Design the shaft that carries a gearmotor's torque to an overhung pinion, which raises and lowers a robot's gripper with up to 50 N at its 8 mm pitch radius. From the motor's face along the axis: mounting screw heads fill the first 10.5 mm; the motor's shaft, 6 mm across with a 0.5 mm flat, ends at 20 mm; a 6 × 13 × 5 mm ball bearing begins at 28 mm; the pinion, bored 6 mm, has its hub from 39 to 47 mm and its teeth from 47 to 55 mm. It turns both ways at up to 250 rpm indoors, must come off the motor for service, and two are made a year.

The pinion overhangs the bearing, so this shaft needs the bearing at one end and the motor's shaft at the other. I make socket and journal in one piece of stainless 303, turned, with the journal ground true to the socket; a separate coupling would not steady that end.

The socket end is 12 mm across and 12.5 mm long, bored 6.02 mm to a depth of 9.5 mm. It takes 8.5 mm of motor shaft and an M3 set screw on its flat. An 8 mm collar then bears on the bearing's inner ring only.

The 6 mm journal runs on to the pinion's end. A tooth force of 53 N acts 20.5 mm beyond the bearing's middle, which makes 1.1 N m and 51 MPa there. A flat 0.5 mm deep and 8 mm long under the pinion's hub takes its set screw.

The part in CadQuery (millimetres):

```python
"""Pinion shaft. Its axis is z, and the motor's face lies at z = 253."""

import cadquery as cq

EDGE = 0.3  # chamfer of the outside corners and of the socket's mouth
FLAT_DEPTH = 0.5  # on a shaft, under a set screw; both set screws are fixed with thread locker
PINION_BEARING = (6, 13, 5)

MOTOR_SHAFT_D = 6
BEARING_BLOCK_X = (279, 288)
RACK_X = (300, 308)
PINION_HUB = (12, 8)
SLEEVE_D, SLEEVE_X, SLEEVE_BORE_L = 12, (264.5, 277), 9.5
SLEEVE_GRUB_D = 3

PINION_BEARING_X = sum(BEARING_BLOCK_X) / 2 - PINION_BEARING[2] / 2

(near, far), journal, socket = SLEEVE_X, PINION_BEARING[0], MOTOR_SHAFT_D + 0.02

# Thread for the set screw, from outside the piece to a little past its tip
into = 0.8
grub_hole = (
    cq.Workplane("XZ", origin=(0, MOTOR_SHAFT_D / 2 - FLAT_DEPTH - into, near + SLEEVE_BORE_L / 2))
    .circle(SLEEVE_GRUB_D / 2)
    .extrude(-SLEEVE_D)
)

# What is taken off the +y side of the shaft
pinion_flat = cq.Workplane("XY", origin=(0, journal / 2 - FLAT_DEPTH, RACK_X[0] - PINION_HUB[1])).box(
    journal, journal, PINION_HUB[1], centered=(True, False, False)
)

shaft = (
    cq.Workplane("XY", origin=(0, 0, near))
    .circle(SLEEVE_D / 2)
    .extrude(far - near)
    .edges("%CIRCLE")
    .chamfer(EDGE)
    .faces(">Z")
    .workplane()
    .circle(journal / 2 + 1)
    .extrude(PINION_BEARING_X - far)
    .faces(">Z")
    .edges()
    .chamfer(EDGE)
    .faces(">Z")
    .workplane()
    .circle(journal / 2)
    .extrude(RACK_X[1] - PINION_BEARING_X)
    .faces(">Z")
    .edges()
    .chamfer(EDGE)
    .faces("<Z")
    .workplane()
    .hole(socket, SLEEVE_BORE_L)
    .faces("<Z")
    .edges(cq.selectors.RadiusNthSelector(0))
    .chamfer(EDGE)
    .cut(grub_hole)
    .cut(pinion_flat)
)

result = shaft
```
